- Cover the roller chains on the outside of a shot blasting machine's far wall, so that nobody can reach them. Fitters take it off to oil or change chains.
- Datum: wall face y = 0, shop floor z = 0; x = 0 at the joint with the next chain cover, which ends 2 mm short of it. The wall ends at x = 3,520.
- Eleven roller axes at z = 717.2, the first at x = 161.9, then every 323.85 mm. The chain also runs on past x = 0 into the next cover.
- Round each axis: a bearing plate 175 mm across and 25 mm thick on the wall, and sprockets that end at y = 134. Chains reach 63 mm from the axis and start 78 mm off the wall.
- The wall has M8 threads at x = 480 and 3,040, z = 830.
- A housing flange stands out 65 mm from the wall at x = 1,280, from z = 850 upward.
- At x = 1,410 a cable trunking 100 mm square goes round the cover. Its inner faces lie at z = 850 above, y = 270 in front and z = 535 below.
- Past the wall's end, from x = 4,044, the infeed table's stop-cord switch and its post reach out to y = 140, between z = 480 and 740.
- Dusty hall, no load but its own weight. 20 a year.

The cover has to shut in eleven sprockets and still come off easily. I fold it from 2 mm S235 sheet, laser-cut and painted. At about 27 kg two fitters lift it without tackle. The trunking lets it out only 117 mm, less than the sprockets' 134 mm, so they swing its outer end out past the stop-cord switch and slide it some 1.5 m along, past the wall's end, before it comes free.

It is a channel open toward the wall. Its front stands 151 mm out, 17 mm clear of the sprockets. The top's underside, at 806 mm, clears the bearing plates by 1.3 mm, and the top passes below the housing flange, so the cover runs through in one length.

Two tabs, 180 mm wide, are folded up from the top and take one M8 screw each in a 9 mm hole. The lower edge bears against the wall, so the overhanging weight can't swing the cover inward and two screws are enough.

The end at the wall's edge is closed by a folded flap, all but narrow slots beside the wall, above and below. The other end stays open, because the chain passes there into the next cover.

Flap and top both run to 6 mm from the wall, to keep fingers off the chains. ISO 13857 asks for 10 mm behind such a slot, and the chains are about 88 mm from the flap's and 76 mm from the top's. A flap that stopped 16 mm short would need 120 mm and have about 80 mm; a top that stopped 10 mm short would need 80 mm and have about 73 mm. A relief cut 3 mm wide on each side of a tab lets it fold up from the top.

Past its bend the flap rises 4 mm, which narrows the slot between its upper edge and the end of the top to 6.3 mm. There 20 mm is enough, and the last chain is about 76 mm away. Without the rise the slot would be 8.5 mm wide and need 80 mm. The slot below the flap is 8.5 mm wide, but about 82 mm from the chain.

The model, in CadQuery:

```python
"""Inner chain guard. A cover over the chains outside the far wall. It hangs by two tabs on that face, y = 0, and its lower edge bears against it."""

import cadquery as cq

CLEAR = {6: 6.6, 8: 9, 10: 11, 12: 13.5, 16: 17.5, 20: 22}  # ISO 273 clearance holes
BAY = 320
VESTIBULE_ROLLERS = 7
CHAMBER_ROLLERS = 5
CLEANER_ROLLERS = 10
INNER_ROLLERS = VESTIBULE_ROLLERS + CHAMBER_ROLLERS + CLEANER_ROLLERS
EXIT_X = -INNER_ROLLERS * BAY
GUARD_T = 2
GUARD_LOW = 620
GUARD_TOP = 808
GUARD_TAB = 40
TAB_HALF = 90
GUARD_WALL_GAP = 6  # flap and top stop so far from the wall, to keep fingers off the chains (ISO 13857)
FLAP_RISE, TAB_RELIEF = 4, 3
INNER_GUARD_BOLT_Z = GUARD_TOP + 22
INNER_GUARD_DEPTH, INNER_GUARD_L = 151, -EXIT_X / 2


def guard_bolts(length):
    return [(x, INNER_GUARD_BOLT_Z) for x in (1.5 * BAY, length - 1.5 * BAY)]


top, r = GUARD_TOP - GUARD_T, 3 * GUARD_T
outer_r = r + GUARD_T
start, end = 2, INNER_GUARD_L - 2 * r

part = (
    cq.Workplane("YZ", origin=(start, 0, 0))
    .moveTo(GUARD_WALL_GAP, top)
    .lineTo(INNER_GUARD_DEPTH - r, top)
    .tangentArcPoint((r, -r))
    .lineTo(INNER_GUARD_DEPTH, GUARD_LOW + r)
    .tangentArcPoint((-r, -r))
    .lineTo(0, GUARD_LOW)
    .lineTo(0, GUARD_LOW - GUARD_T)
    .lineTo(INNER_GUARD_DEPTH - r, GUARD_LOW - GUARD_T)
    .tangentArcPoint((outer_r, outer_r))
    .lineTo(INNER_GUARD_DEPTH + GUARD_T, top - r)
    .tangentArcPoint((-outer_r, outer_r))
    .lineTo(GUARD_WALL_GAP, GUARD_TOP)
    .close()
    .extrude(end - start)
)

for x, _ in guard_bolts(INNER_GUARD_L):
    tab = (
        cq.Workplane("YZ", origin=(x - TAB_HALF, 0, 0))
        .moveTo(0, GUARD_TOP + GUARD_TAB)
        .lineTo(0, top + outer_r)
        .tangentArcPoint((outer_r, -outer_r))
        .lineTo(3 * r, top)
        .lineTo(3 * r, GUARD_TOP)
        .lineTo(outer_r, GUARD_TOP)
        .tangentArcPoint((-r, r))
        .lineTo(GUARD_T, GUARD_TOP + GUARD_TAB)
        .close()
        .extrude(2 * TAB_HALF)
    )
    # the top is cut back where the tab folds up, with a relief on each side
    notch = (
        cq.Workplane("XY", origin=(x, 0, top))
        .rect(2 * (TAB_HALF + TAB_RELIEF), 2 * (r + 2 * GUARD_T))
        .extrude(GUARD_T)
    )
    part = part.cut(notch).union(tab)

# the outer end is folded shut
flap_r = 1.5 * GUARD_T
flap_outer_r = flap_r + GUARD_T
flap = (
    cq.Workplane("XY", origin=(0, 0, GUARD_LOW + r))
    .moveTo(end - r, INNER_GUARD_DEPTH)
    .lineTo(end + r - flap_r, INNER_GUARD_DEPTH)
    .tangentArcPoint((flap_r, -flap_r))
    .lineTo(end + r, GUARD_WALL_GAP)
    .lineTo(end + r + GUARD_T, GUARD_WALL_GAP)
    .lineTo(end + r + GUARD_T, INNER_GUARD_DEPTH - flap_r)
    .tangentArcPoint((-flap_outer_r, flap_outer_r))
    .lineTo(end - r, INNER_GUARD_DEPTH + GUARD_T)
    .close()
    .extrude(top - GUARD_LOW - 2 * r)
)
# past its bend the flap rises closer to the top
rise = (
    cq.Workplane("XY", origin=(end + r, GUARD_WALL_GAP, top - r))
    .rect(GUARD_T, INNER_GUARD_DEPTH - r - GUARD_WALL_GAP, centered=False)
    .extrude(FLAP_RISE)
)
part = part.union(flap).union(rise)

bolt_holes = (
    cq.Workplane("XZ")
    .pushPoints(guard_bolts(INNER_GUARD_L))
    .circle(CLEAR[8] / 2)
    .extrude(-GUARD_T)
)

result = part.cut(bolt_holes)
```
